- The turning piece of a siphon's outlet tap: it opens, throttles and shuts the flow, and stays where it is set.
- Datum: flow line (x) and turning axis (z) cross at 0; the hand is at +z.
- Housing: soft LDPE, 23 mm across, from z = −14 to 11. Its seat tapers 1 degree a side, 18.12 ± 0.07 mm at z = 0, from z = 6.5 down to −7.5, and opens to 19 mm at the front.
- Ports: 6.1 mm, along x.
- Lip: 16.8 mm across, z = −11.5 to −12, open behind to 19 mm.
- Notch in the front rim, down to z = 6.5, from −145 to −35 degrees; it should limit the turn to 90 degrees.
- Seals 0.15 bar. Pumping at 30 N with the tap shut puts 1.2 bar on it. Torque up to 0.5 N·m by finger and thumb; fitted with food-grade grease.
- The taper pushes it out with up to 13 N; the user must still be able to remove it without tools.
- 50,000 a year, food contact.

A stiff plug in a soft seat seals by stretching it. This one is injection moulded in PP, 18.36 ± 0.07 mm at z = 0, which is 0.24 mm over the seat, or 0.10 to 0.38 mm within the tolerances. A short lead-in at the small end spares the LDPE.

At 0.10 mm, new LDPE grips at about 2 bar, more than the 1.2 bar of pumping against the shut tap. It relaxes to half or less, so an old, loose tap may then weep, though not at 0.15 bar: to be tested. The 13 N push means 13 / tan 1° = 745 N on the taper. Dry, at a friction of 0.3, that would take 745 × 0.3 × 0.0091 = 2 N·m to turn. The grease must bring friction down to 0.07 for 0.5 N·m, also to be tested.

The cross hole is 6.5 mm, narrowing to 6.3 mm, so the ports stay the narrower. When shut, about 8 mm of plain wall lies between hole and port. The plug is cored from both ends, with a duct round the cross hole, and drains right through.

Two fingers, 7 mm wide, hook 0.5 mm behind the lip on a face 6 degrees off square. They should let go at about 40 N, to be tested: above the 13 N push, yet within a twisting pull. A 20 degree lug in the 110 degree notch gives the quarter turn.

The wings span 39 mm and line up with the hole, so they show the setting. At 0.5 N·m each takes about 19 N. The mould parts under them, which keeps the taper free of seams.

CAD program (CadQuery, mm):

```python
"""Tap plug. Hollow taper that seals directly in the housing, with a cross duct, two snap fingers, a stop lug and a winged handle."""

from math import cos, radians, sin, tan
import cadquery as cq

DRAFT_ANGLE = 0.6  # on bores and walls, a side
DRAFT = tan(radians(DRAFT_ANGLE))
EDGE_R = 0.6
PORT_D, PORT_DRAFT = 6.8, tan(radians(0.5))  # the housing's ports at the pipes' ends, 6.1 at the plug; the cross hole has the same draft
HOUSING_FRONT = 11
HOUSING_BACK = -14
PLUG_D, MOUTH_D, POCKET_D = 18.5, 19, 14.2
HANDLE_W, HANDLE_H, WING_Z, WING_L, WING_T, WEB_T = 39, 9, 11.5, 12.2, 4, 2.5
PLUG_TAPER, PLUG_GRIP = tan(radians(1)), 0.12  # the plug stretches the soft housing by so much a side
PLUG_LEAD = 0.6
SEAT_TOP = 6.5
SEAT_END = -6.5
PLUG_HOLE = 6.5
DUCT_WALL = 1.1
CATCH_Z = -12
CATCH_D = 16.8
FINGER_W, FINGER_PLAY = 7, 0.15  # the plug's two snap fingers
HOOK, HOOK_RAMP, HOOK_LAND = 0.5, 0.05, 0.3  # their bead holds the plug in its taper, and lets go at a firm, twisting pull on the wings
LUG_AT = -135
LUG_ARC = 20
LUG_D = 22.8
LUG_PLAY = 0.5
HOOK_Z, HOOK_SLOPE = CATCH_Z - HOOK_RAMP, HOOK_RAMP / HOOK


def plug_seat(z):
    """Radius of the tap's tapered bore at z."""
    return PLUG_D / 2 - PLUG_TAPER * (HOUSING_FRONT - z)


def sector(d, arc, foot):
    """A drafted wedge from the wings down to foot that starts at the tap's open stop: the plug's lug."""
    start = LUG_AT - LUG_ARC / 2
    rim = [(d / 2 * cos(radians(a)), d / 2 * sin(radians(a))) for a in (start, start + arc / 2, start + arc)]
    return (
        cq.Workplane("XY", origin=(0, 0, WING_Z))
        .lineTo(*rim[0])
        .threePointArc(rim[1], rim[2])
        .close()
        .extrude(foot - WING_Z, taper=DRAFT_ANGLE)
    )


def port(mouth, d=PORT_D):
    """A drafted passage along x, from its mouth to the origin."""
    return (
        cq.Workplane("XY")
        .polyline([(0, 0), (mouth, 0), (mouth, d / 2), (0, d / 2 - PORT_DRAFT * abs(mouth))])
        .close()
        .revolve(360, (0, 0, 0), (1, 0, 0))
    )


land = lambda z: (plug_seat(z) + PLUG_GRIP, z)
hollow = lambda z: (POCKET_D / 2 + DRAFT * abs(z), z)
neck, crest = CATCH_D / 2 - FINGER_PLAY, CATCH_D / 2 + HOOK
top, finger_l = WING_Z + HANDLE_H, SEAT_END - HOUSING_BACK

body = (
    cq.Workplane("XZ")
    .polyline([
        (0, HOUSING_BACK), (neck, HOUSING_BACK), (crest, HOOK_Z - HOOK_LAND), (crest, HOOK_Z),
        (neck, CATCH_Z + FINGER_PLAY * HOOK_SLOPE), (CATCH_D / 2, SEAT_END), (plug_seat(SEAT_END) - PLUG_GRIP, SEAT_END),
        land(SEAT_END + PLUG_LEAD), land(WING_Z), (0, WING_Z),
    ])
    .close()
    .revolve(360, (0, 0, 0), (0, 1, 0))
)

# cored from both ends, and open right through to drain
core = (
    cq.Workplane("XZ")
    .polyline([(0, HOUSING_BACK), hollow(HOUSING_BACK), hollow(0), hollow(WING_Z), (0, WING_Z)])
    .close()
    .revolve(360, (0, 0, 0), (0, 1, 0))
)
plug = sector(LUG_D, LUG_ARC, SEAT_TOP + LUG_PLAY).union(body).cut(core)

# all of the skirt but the fingers
for way in (-1, 1):
    skirt = (
        cq.Workplane("YZ")
        .polyline([
            (way * FINGER_W / 2, SEAT_END),
            (way * (FINGER_W / 2 + PLUG_D), SEAT_END),
            (way * (FINGER_W / 2 + PLUG_D), HOUSING_BACK),
            (way * (FINGER_W / 2 - DRAFT * finger_l), HOUSING_BACK),
        ])
        .close()
        .extrude(PLUG_D, both=True)
    )
    plug = plug.cut(skirt)

# duct round the cross hole
duct = (
    cq.Workplane("YZ")
    .circle(PLUG_HOLE / 2 + DUCT_WALL)
    .extrude(PLUG_D / 2, both=True)
    .intersect(cq.Workplane("XY").circle(POCKET_D / 2 + DUCT_WALL).extrude(PLUG_D / 2, both=True))
)

# web
web = (
    cq.Workplane("YZ")
    .polyline([(-WEB_T / 2, top), (WEB_T / 2, top), (WEB_T / 2 + DRAFT * top, 0), (-WEB_T / 2 - DRAFT * top, 0)])
    .close()
    .extrude(POCKET_D / 2 + DUCT_WALL, both=True)
)

wings = (
    cq.Workplane("XY", origin=((HANDLE_W - WING_L) / 2, 0, WING_Z))
    .placeSketch(cq.Sketch().rect(WING_L, WING_T).vertices().fillet(1))
    .extrude(HANDLE_H, taper=1)
    .faces(">Z")
    .edges()
    .fillet(EDGE_R)
    .mirror("YZ", union=True)
)

plug = plug.union(duct).union(web).union(wings)
for way in (-1, 1):
    plug = plug.cut(port(way * MOUTH_D / 2, PLUG_HOLE))

result = plug
```
